Please design the roof of a small quadcopter. Datum: the middle of the four posts, on the plate's underside, nose toward -y.

It rests on four 5 mm posts at (±14.5, ±22), each with an M2.5 bolt and a nut above. The two front nuts also clamp the camera's mounting strips, 7 mm wide, on top of the plate. A knock on the camera puts 120 N mm into each front corner.

Two radio modules hang below on 10 mm square tapes centred at (0, -13) and (-5.4, 13); together they reach from x = -10.4 to 9.5. A strap 15 mm wide and 1.5 mm thick must go down both sides of the modules and between the tapes, to hold an 18 g camera on the roof. An aerial's bush, 4.4 mm in diameter, comes up at (0, 21.7).

Propeller circles of 37.5 mm radius about (±49.5, ±49.5) pass just below; stay outside them. Quantity: 400 yearly, for dry weather.

The camera's knock is the only real load. If just the 7 mm under a strip took the 120 N mm, less the 2.7 mm bolt hole, a 1.5 mm plate would see 120 / (4.3 x 1.5² / 6) = 74 MPa. 7075-T6 yields near 500 MPa, so 1.5 mm is ample. The plate is routed from sheet and anodised.

The outline is about 37 x 56 mm, just wide enough for the strap slots outside the modules. Each slot is 17.2 x 2.7 mm at x = ±15.6, which passes the 15 x 1.5 mm strap and leaves about 1.5 mm of metal outside it. The slot ends hook inward by 2 mm.

The bolt holes are 2.7 mm and the bush's hole is 4.6 mm, for 0.2 mm of play. There are also two small slots near the tail. The nose edge is scooped back to about y = -20. A 0.3 mm chamfer runs round the top outer edge.

The model, in CadQuery:

```python
"""Top plate."""

from math import sin, tan
import cadquery as cq

TOP_T = 1.5
BODY_X = 18.7  # about half the plate's width
POST_X, POST_Y, BOLT_HOLE = 14.5, 22, 2.7
EAR_Y = 30
SLOT_X, SLOT_W, SLOT_L, SLOT_HOOK = 15.6, 2.7, 17.2, 2
TIE_HOLE_X, TIE_HOLE_Y, TIE_HOLE_W, TIE_HOLE_L = 10.2, 20.3, 2.7, 4
AERIAL_Y, AERIAL_HOLE = 21.7, 4.6
EDGE_BREAK = 0.3
TOP_CORNERS = [(0, -17.1, 14), (13, -25.8, 3), (17.8, -25.8, 3.2), (BODY_X + 0.2, 0, 400), (18, POST_Y, 20), (16.9, EAR_Y, 2.6), (11.8, EAR_Y, 2.6), (11.3, 24.6, 1.5), (5, 23.6, 6), (0, 25.9, 5)]
SIDES = [(1, -1), (-1, -1), (-1, 1), (1, 1)]


def rounded_outline(corners):
    """A closed wire of lines and arcs through corners (x, y, radius)."""
    arcs = []
    for before, (x, y, r), after in zip(corners[-1:] + corners, corners, corners[1:] + corners[:1]):
        p = cq.Vector(x, y)
        a, b = (cq.Vector(*before[:2]) - p).normalized(), (cq.Vector(*after[:2]) - p).normalized()
        half = a.getAngle(b) / 2
        arcs.append((p + a * (r / tan(half)), p + (a + b).normalized() * (r / sin(half) - r), p + b * (r / tan(half))))
    last = arcs[-1][2]
    outline = cq.Workplane("XY").moveTo(last.x, last.y)
    for start, middle, end in arcs:
        outline = outline.lineTo(start.x, start.y).threePointArc((middle.x, middle.y), (end.x, end.y))
    return outline.close()


def post_holes():
    return [(sx * POST_X, sy * POST_Y) for sx, sy in SIDES]


def top_outline():
    return rounded_outline(TOP_CORNERS + [(-x, y, r) for x, y, r in TOP_CORNERS[-2:0:-1]])


def top_holes():
    return {BOLT_HOLE: post_holes(), AERIAL_HOLE: [(0, AERIAL_Y)]}


def top_openings():
    return (
        cq.Sketch()
        .push([(side * SLOT_X, 0) for side in (1, -1)])
        .slot(SLOT_L - SLOT_W, SLOT_W, 90)
        .reset()
        .push([(sx * (SLOT_X - SLOT_HOOK / 2), sy * (SLOT_L - SLOT_W) / 2) for sx, sy in SIDES])
        .slot(SLOT_HOOK, SLOT_W)  # the strap slot's ends hook inward
        .reset()
        .push([(side * TIE_HOLE_X, TIE_HOLE_Y) for side in (1, -1)])
        .slot(TIE_HOLE_L - TIE_HOLE_W, TIE_HOLE_W, 90)
        .reset()
        .clean()
    )


plate = top_outline().extrude(TOP_T).faces(">Z").edges().chamfer(EDGE_BREAK)
plate = plate.cut(cq.Workplane("XY").placeSketch(top_openings()).extrude(TOP_T))
for d, places in top_holes().items():
    plate = plate.faces(">Z").workplane(origin=(0, 0, TOP_T)).pushPoints(places).hole(d)

result = plate
```
